Joins a mower's plastic cutting disc to its motor.
- Datum: motor axis, z up from the blades' underside, mm.
- Shaft: Ø8 with a flat 3.5 from the axis, from z=11 up to a Ø10 shoulder at z=27; an M4 thread in its lower end.
- Disc: 3 thick, from z=10 to 13, bore 14.2, and three 4.2 holes on radius 19.5.
- A screw and Ø19 washer close the stack from below at z=10.
- A fixed guard is fitted after this part and before the disc. Its Ø50 bore surrounds the axis from z=15.5 to 24.
- 2,800 rpm; torque 0.17 N m, peaks 0.25, with shocks when blades strike.
- The disc must run true and come off for service. Wet grass; 20,000 a year.

A disc at 2,800 rpm has to run true, so pilot, seat and bore are turned in one chucking. Aluminium is light, resists wet grass and holds a thread.

The Ø14 pilot centres the disc and is as long as the disc is thick, so the washer seats on it. A Ø48 flange, 6 mm thick, backs the disc and passes the guard's bore with 1 mm all round. Three Ø4 spring pins carry the torque: 0.25 N m at 19.5 mm is only 4.3 N each, which leaves plenty for shocks and spares the plastic bore.

Above the flange a Ø18 neck reaches the shaft's shoulder. An M4 set screw at z=23 bears on the flat through about 5 mm of thread. The guard hides it later, so it must be tightened first; the disc still comes off without it.

The part in CadQuery (millimetres):

```python
"""Disc hub. Held by a set screw on the flat of the motor's shaft, it centres the disc and drives it by three spring pins; the disc's washer seats on its pilot."""

import math
import cadquery as cq

WALL = 3
DISC_CROWN = 10
PIN_R = 19.5
CUT_SHAFT = 8
HUB_TOP = 27


def polar(r, degrees):
    return r * math.cos(math.radians(degrees)), r * math.sin(math.radians(degrees))


def pin_places():
    return [polar(PIN_R, 180 + 120 * k) for k in range(3)]


HUB = dict(pilot=14, flange=48, neck=18, low=DISC_CROWN, seat=DISC_CROWN + WALL, top=DISC_CROWN + WALL + 6, set_screw=23, edge=0.5)

h, e = HUB, HUB["edge"]
hub = (
    cq.Workplane("XZ")
    .polyline([(0, h["low"]), (h["pilot"] / 2 - e, h["low"]), (h["pilot"] / 2, h["low"] + e), (h["pilot"] / 2, h["seat"]), (h["flange"] / 2 - e, h["seat"]), (h["flange"] / 2, h["seat"] + e),
               (h["flange"] / 2, h["top"] - e), (h["flange"] / 2 - e, h["top"]), (h["neck"] / 2, h["top"]), (h["neck"] / 2, HUB_TOP - e), (h["neck"] / 2 - e, HUB_TOP), (0, HUB_TOP)])
    .close()
    .revolve(360, (0, 0, 0), (0, 1, 0))
)
hub = hub.cut(cq.Workplane("XY").circle(CUT_SHAFT / 2).extrude(60))
hub = hub.cut(cq.Workplane("YZ").center(0, h["set_screw"]).circle(2).extrude(h["neck"]))  # M4
hub = hub.cut(cq.Workplane("XY").pushPoints(pin_places()).circle(2).extrude(60))

result = hub
```
